The left hip drive of an exoskeleton, 106 mm across, and the thigh bar below it need a housing on the wearer's side that ends 56 mm outward from the drive's output face, where a screwed cover closes it. The hip plate is bolted to that output face and turns close past the housing. Measured down from the hip's axis, the bar's inner face, 4 mm out, has M4 threads at 78, 196 and 254 mm, M8 clamp heads at 240 and 268, an index screw at 254, 10.5 mm behind the bar's middle, and a load cell, 28 mm wide, from 88 to 168 that reaches in toward the thigh and whose lead leaves its rear side at 96; a sleeve 66 mm wide slides in from below, past the open end at 280 mm. A 14 mm brake knob leaves upward, 51 mm out, three 8 mm lamps must show behind the thigh, at 94, 132 and 247 mm, the drive's heat must escape, and we build 50 a year.

With this many openings and only 50 a year, I print it in PA12 and paint it. The outline follows the contents: a 62 mm radius round the hip, which leaves 7 mm beside the drive for wires, tapering to 72 mm wide at the open end, where the 2 mm walls leave the sleeve 1 mm a side.

The floor is 3 mm thick, which leaves 1 mm to the hip plate, and lies against the bar, held by the three M4. It is cut away round the drive's eye, the load cell and its lead, and has holes for the clamp heads and the index screw, so the thigh can be set with the housing closed. Twelve slots of 24 x 3 mm in the floor let cool air in, but while the wearer stands warm air can't leave by them: they start 61 mm below the drive, and the gaps above it, round the eye and the knob, are only 0.5 mm wide. So it leaves by twelve more such slots in the wall above the drive, which run outward from 12 to 36 mm, short of the knob's notch, and lie side by side round the hip at a pitch of 6 mm.

Four bosses take M3 screws up into the cover. Their heads sit 3 mm below the parting face, in deep 7 mm bores, so short screws do. The rim is notched for the brake's knob.

Two lamps sit in the rear wall. The third stands on a hollow pod behind it, and its wires arrive through a second pod above.

The model, in CadQuery:

```python
"""Left thigh tray. X runs down from the hip's axis, Y to the rear and Z outward from the drive's output face; the right tray, which is built first and mirrored, has Y forward."""

import math
import cadquery as cq

WALL = 2
SLIDE_PLAY = 0.2
CLEAR = {2.5: 2.9, 3: 3.4, 4: 4.5, 5: 5.5, 6: 6.6, 8: 8.4}
EYE_Z, EYE_R = (1, 10), 53  # the bar's round eye, which carries the drive: its two faces and its radius
EYE_BLEND = 20  # radius from the eye into the bar
HOLDING_D = 68
HOLDING_LEAD_Z = 51
RELEASE_KNOB = (14, 8)
BAR_W, BAR_Z, BAR_END, BAR_ROOT = 32, (4, 16), 278, 72
THIGH_CLAMPS = (240, 268)
INDEX_AT = (254, 10.5)
THIGH_ROWS = [(0, 62, 98, 26), (30, 61, 98, 27), (100, 55, 94, 30), (180, 47, 87, 30), (240, 41, 84, 30), (280, 36, 81, 29)]  # along, half width, top, corner
CROWN = 3
THIGH_SEAM = 56
THIGH_BOSSES = [(62, 51), (62, -51), (185, 40), (185, -40)]
TRAY_SCREWS = [(78, 0), (196, 0), (254, 0)]
LAMPS, LAMP_Z, LAMP_D, LAMP_L = [(94, -60), (132, -56)], 48, 8, 9
PODS = [((126, 174), -87, (14, 40), 8), ((150, 247), -60, (28, 38), 4), ((223, 271), -82, (26, 55), 8)]  # along, rear face, across, edge; the second joins the others
POD_CORNER, POD_LAMP = 16, (247, -65, PODS[-1][2][1])
POD_HOLES, POD_HOLE_D = [(154, 29), (247, 40)], 14
VENTS, VENT_SIZE = [(x, way * y) for x in (126, 154) for y in (21, 27, 33) for way in (-1, 1)], (24, 3)
OUTLETS, OUTLET_Z = [180 + math.degrees(6 / THIGH_ROWS[0][1]) * (k - 5.5) for k in range(12)], 24  # slots above the drive, at a pitch of 6: their angles round the hip, and their middle
CELL_SIZE = (80, 28, 18)
THIGH_CELL = 88
CELL_LEAD = (8, CELL_SIZE[1] / 2, -4.5)


def sin(angle):
    return math.sin(math.radians(angle))


def cos(angle):
    return math.cos(math.radians(angle))


RELEASE = cq.Plane((0, 0, HOLDING_LEAD_Z), (0, 1, 0), (-1, 0, 0))  # Z runs out of a drive along the release screw


def posts(points, d, z0, z1, plane="XY"):
    return cq.Workplane(plane).workplane(offset=z0).pushPoints(points).circle(d / 2).extrude(z1 - z0)


def block(x, y, z):
    return cq.Workplane("XY", origin=(sum(x) / 2, sum(y) / 2, sum(z) / 2)).box(
        abs(x[1] - x[0]), abs(y[1] - y[0]), abs(z[1] - z[0])
    )


def panel(x, y, z, radius):
    """A block with its upright edges rounded."""
    return block(x, y, z).edges("|Z").fillet(radius)


def hood_section(x, half, top, corner, base, wall=0):
    """The section of a leg cover: upright flanks, round shoulders and a crown."""
    half, top = half - wall, top - wall
    outline = (
        cq.Workplane("YZ", origin=(x, 0, 0))
        .moveTo(-half, top - CROWN)
        .lineTo(-half, base)
        .lineTo(half, base)
        .lineTo(half, top - CROWN)
        .threePointArc((0, top), (-half, top - CROWN))
        .close()
    )
    return outline.val().fillet2D(corner - wall, outline.vertices(">Z").vals())


def dome(row, base, wall=0, arc=360):
    half, top, corner = [size - wall for size in row]
    crown_r = (half**2 + CROWN**2) / (2 * CROWN)
    outline = (
        cq.Workplane("YZ")
        .moveTo(0, base)
        .lineTo(half, base)
        .lineTo(half, top - CROWN)
        .threePointArc((half / 2, top - crown_r + math.sqrt(crown_r**2 - half**2 / 4)), (0, top))
        .close()
    )
    section = outline.val().fillet2D(corner, outline.vertices(">Y").vertices(">Z").vals())
    return cq.Workplane("YZ").add(section).toPending().revolve(arc, (0, 0), (0, 1))


def hood(rows, base, wall=0):
    return cq.Workplane(obj=cq.Solid.makeLoft([hood_section(*row, base, wall) for row in rows]))


def upper_link(height):
    """A disc and its arm, blended where they meet."""
    half = (BAR_W - SLIDE_PLAY) / 2
    edge = [(20, 46), (BAR_ROOT + 2, half), (BAR_END, half)]
    arm = (
        cq.Workplane("XY")
        .polyline(edge + [(x, -y) for x, y in edge[::-1]])
        .close()
        .extrude(height)
        .edges("|Z")
        .edges(">>X[1]")
        .fillet(30)
    )
    return (
        cq.Workplane("XY")
        .circle(EYE_R)
        .extrude(height)
        .union(arm)
        .edges("|Z")
        .filter(lambda e: abs(math.hypot(e.Center().x, e.Center().y) - EYE_R) < 0.001 and abs(e.Center().y) > 1)
        .fillet(EYE_BLEND)
    )


def thigh_body(base, wall):
    return hood(THIGH_ROWS, base, wall).union(dome(THIGH_ROWS[0][1:], base, wall, 180))


def release_window():
    return posts([(0, 0)], RELEASE_KNOB[0] + 1, HOLDING_D / 2, HOLDING_D, RELEASE)


def thigh_shell():
    """The teardrop over the hip drive, before it is parted into tray and cover."""
    room = thigh_body(BAR_Z[0], WALL).cut(posts(THIGH_BOSSES, 11, 0, 100))
    for x, y in THIGH_BOSSES:
        room = room.cut(block((x - 4, x + 4), (y, 1.4 * y), (0, 100)))
    return thigh_body(EYE_Z[0], 0).cut(room).cut(release_window())


def pod(x, rear, z, edge, wall):
    return (
        panel((x[0] + wall, x[1] - wall), (rear + wall, 0), (z[0] + wall, z[1] - wall), POD_CORNER - wall)
        .faces("|Z")
        .edges()
        .fillet(edge - wall)
    )


def make_right_thigh_tray():
    """Two hollow pods stand behind it, outboard of the calf; the lower one carries a lamp, whose lead comes through the upper."""
    pods = pod(*PODS[0], 0)
    for sizes in PODS[1:]:
        pods = pods.union(pod(*sizes, 0))
    for sizes in PODS:
        pods = pods.cut(pod(*sizes, WALL))
    pods = pods.cut(hood(THIGH_ROWS, 0, WALL / 2))

    part = thigh_shell().cut(block((-100, 300), (-100, 100), (THIGH_SEAM, 120)))
    part = part.cut(posts(POD_HOLES, POD_HOLE_D, 0, EYE_R, "XZ"))
    part = part.union(pods)
    part = part.cut(posts([POD_LAMP[:2]], LAMP_D + 0.2, POD_LAMP[2] - LAMP_L, POD_LAMP[2]))

    floor = (0, BAR_Z[0])
    eye = (
        upper_link(BAR_Z[0])
        .cut(block((BAR_ROOT, BAR_END + 10), (-BAR_W, BAR_W), (-1, BAR_Z[0] + 1)))
        .faces(">Z")
        .wires()
        .toPending()
        .offset2D(0.5)
        .extrude(-BAR_Z[0], combine=False)
    )
    part = part.cut(eye)
    part = part.cut(
        panel((THIGH_CELL - 1, THIGH_CELL + CELL_SIZE[0] + 1), (-CELL_SIZE[1] / 2 - 1, CELL_SIZE[1] / 2 + 1), floor, 1)
    )
    part = part.cut(panel((THIGH_CELL + CELL_LEAD[0] - 4, THIGH_CELL + CELL_LEAD[0] + 4), (-44, 44), floor, 3))
    part = part.cut(cq.Workplane("XY").pushPoints(VENTS).slot2D(*VENT_SIZE).extrude(BAR_Z[0]))
    for angle in OUTLETS:  # let the drive's warm air out
        plane = cq.Plane((0, 0, OUTLET_Z), (0, 0, 1), (cos(angle), sin(angle), 0))
        part = part.cut(cq.Workplane(plane).slot2D(*VENT_SIZE).extrude(THIGH_ROWS[0][1] + 1))
    part = part.cut(posts([(x, 0) for x in THIGH_CLAMPS], 14.5, 0, BAR_Z[0]))
    part = part.cut(posts([(INDEX_AT[0], way * INDEX_AT[1]) for way in (-1, 1)], 7, 0, BAR_Z[0]))
    part = part.cut(posts(TRAY_SCREWS, CLEAR[4], 0, BAR_Z[0]))
    part = part.cut(posts(THIGH_BOSSES, CLEAR[3], 0, THIGH_SEAM))
    part = part.cut(posts(THIGH_BOSSES, 7, 0, THIGH_SEAM - 3))
    for x, y in LAMPS:
        part = part.union(posts([(x, LAMP_Z)], LAMP_D + 6, -y, -y - 8, "XZ"))
        part = part.cut(posts([(x, LAMP_Z)], LAMP_D + 0.2, -y, -y - LAMP_L, "XZ"))
    return part


piece = make_right_thigh_tray()

result = piece.mirror("XZ")
```
